Needed: 600 columns a year, each the upright between the foot plate and cap plate of a gantry's riser, in a dry laboratory. The plates stand 80 mm apart and parallel; from the column's axis, each sends four M6 screws at (±12.5, ±12.5) mm up to 10.5 mm into its end, and the foot's table screws, with 10 mm heads at (±25, ±37.5), must stay free for a key from above. It takes up to 270 N of compression or 60 N of pull, with up to 17 N m of sideways bending.

The load is small: 270 N on roughly 750 mm² of section is under 1 MPa, and the bending adds about 2 MPa. What matters is square ends and a low price, so I saw the column from 50 × 50 mm slotted 6063 profile instead of milling a block.

The profile already has four 5 mm core holes on a 25 mm square, exactly where the plates' screws arrive. They only need tapping M6, 13 mm deep, for screws that enter 10.5 mm. Both ends are faced to 80 mm, because the four risers must agree in height.

At 25 mm from axis to side, the column stays 7.5 mm clear of the heads of the table screws. The two slots in each side come with the profile and offer a place to clamp small accessories. The piece is anodised after machining.

The part in CadQuery (millimetres):

```python
"""Riser column."""

import cadquery as cq

GRID = 25  # optical table: M6 on a 25 mm grid
COLUMN, COLUMN_H, COLUMN_R, COLUMN_CORE = 50, 80, 3, 5
COLUMN_THREAD = 13
T_SLOT = [(3.25, 0), (3.25, 2.2), (7.2, 2.2), (7.2, 3.7), (2.8, 8.1)]  # half width, depth
COLUMN_VOID = [(22.8, 3.1), (20.4, 3.1), (15.4, 8.1), (9.7, 8.1)]  # one eighth of the hollow


def four(x, y):
    return [(-x, -y), (x, -y), (x, y), (-x, y)]


CORE_HOLES = four(GRID / 2, GRID / 2)


def both_sides(right):
    return right + [(-x, y) for x, y in reversed(right)]


def both_halves(upper):
    return upper + [(x, -y) for x, y in reversed(upper)]


slot = (
    cq.Workplane("XY")
    .polyline(both_sides([(t, COLUMN / 2 - d) for t, d in reversed(T_SLOT)]))
    .close()
    .extrude(COLUMN_H)
)

quarter = COLUMN_VOID + [(y, x) for x, y in reversed(COLUMN_VOID)]
void = (
    cq.Workplane("XY")
    .polyline(both_halves(both_sides(quarter)))
    .close()
    .extrude(COLUMN_H)
    .edges("|Z")
    .fillet(0.5)
)

column = (
    cq.Workplane("XY")
    .rect(COLUMN, COLUMN)
    .extrude(COLUMN_H)
    .edges("|Z")
    .fillet(COLUMN_R)
)
for angle in (0, 90, 180, 270):
    for x in (-GRID / 2, GRID / 2):
        column = column.cut(slot.translate((x, 0, 0)).rotate((0, 0, 0), (0, 0, 1), angle))
column = column.cut(void)

column = (
    column.faces(">Z")
    .workplane(origin=(0, 0, 0))
    .pushPoints(CORE_HOLES)
    .hole(COLUMN_CORE)
)
for end in (">Z", "<Z"):
    column = (
        column.faces(end)
        .workplane(origin=(0, 0, 0))
        .pushPoints(CORE_HOLES)
        .hole(6, COLUMN_THREAD)
    )

result = column
```
